Under each motor of a spraying drone is a housing for the speed controller, open at the bottom. This lid closes it. Positions are from the rotor's axis, x outboard along the arm.

- The housing's underside runs from x = -58 to 47 and is 60 mm wide. Its corners are cut at 45°, by 6 mm inboard and 13 mm outboard. The lid must not stand out beyond it.
- The opening is up to 54 mm wide. At x = 47 it runs out through the housing's end, 30 mm wide, against the back of a slotted grille. The grille's lowest slot begins 7.3 mm above the lid.
- The housing's roof has openings under the motor. Water gets in there and through the grille, and must run out at the bottom.
- M3 threads in the housing: (-51, ±24) and (35.5, ±21.5).
- Two cable plugs, a few grams each, rest on the lid.
- Wet crops brush it, and it is rinsed daily.
- It comes off for each controller repair.

Four per aircraft make 1,200 a year.

The lid carries only a few grams and has to shed water, so a flat sheet with drain holes is enough. I use 5052-H32 aluminium, which resists wet conditions well, laser-cut and anodised.

At 1.5 mm thick it stays flat across the 54 mm opening when its four screws are tightened. Four 8 mm holes, at (-40, ±20) and (22, ±20), drain the housing. Without them, water that comes in by the roof and the grille could stand up to 7 mm deep round the power plugs. Its only way out would be the 1 mm slit between the lid's end and the grille, and water can hang in so narrow a slit. I drew no vents or other openings, since wet crops touch the lid from below.

Its outline follows the housing 1 mm inside the edge. A small error in the screw holes then leaves no sharp edge standing out, and the corners are rounded to 3 mm for handling. The four 3.4 mm holes give the M3 screws 0.4 mm of freedom. There is no fold or lip, so the lid lifts straight off.

The part in FreeCAD (millimetres):

```python
"""Box cover."""

import math

import FreeCAD as App
import Part
from FreeCAD import Vector

M3_CLEAR = 3.4
BOX_X = (-58, 47)
BOX_W = 60
BOX_CORNERS = (6, 13)
COVER_T, COVER_INSET, COVER_SCREWS = 1.5, 1, ((-51, 24), (35.5, 21.5))
DRAIN_D, DRAIN_X, DRAIN_Y = 8, (-40, 22), 20  # wide enough that water runs out and doesn't hang


def both_sides(points):
    """An outline from its half on +y."""
    return [*points, *((x, -y) for x, y in reversed(points))]


def box_outline(inset=0):
    (back, front), half = BOX_X, BOX_W / 2 - inset
    back, front = back + inset, front - inset
    # the 45 degree corners get shorter as the outline moves in
    small, large = (c - (2 - math.sqrt(2)) * inset for c in BOX_CORNERS)
    points = both_sides([(front, half - large), (front - large, half), (back + small, half), (back, half - small)])
    return Part.Face(Part.makePolygon([Vector(x, y, 0) for x, y in [*points, points[0]]]))


COVER_HOLES = [(x, side * y) for x, y in COVER_SCREWS for side in (-1, 1)]
DRAIN_HOLES = [(x, side * DRAIN_Y) for x in DRAIN_X for side in (-1, 1)]

cover = box_outline(COVER_INSET).extrude(Vector(0, 0, COVER_T))
cover = cover.makeFillet(3, [e for e in cover.Edges if e.BoundBox.ZLength > COVER_T / 2])
holes = [Part.makeCylinder(M3_CLEAR / 2, COVER_T + 2, Vector(x, y, -1)) for x, y in COVER_HOLES]
holes += [Part.makeCylinder(DRAIN_D / 2, COVER_T + 2, Vector(x, y, -1)) for x, y in DRAIN_HOLES]
cover = cover.cut(holes)

result = cover
Part.show(result)
```
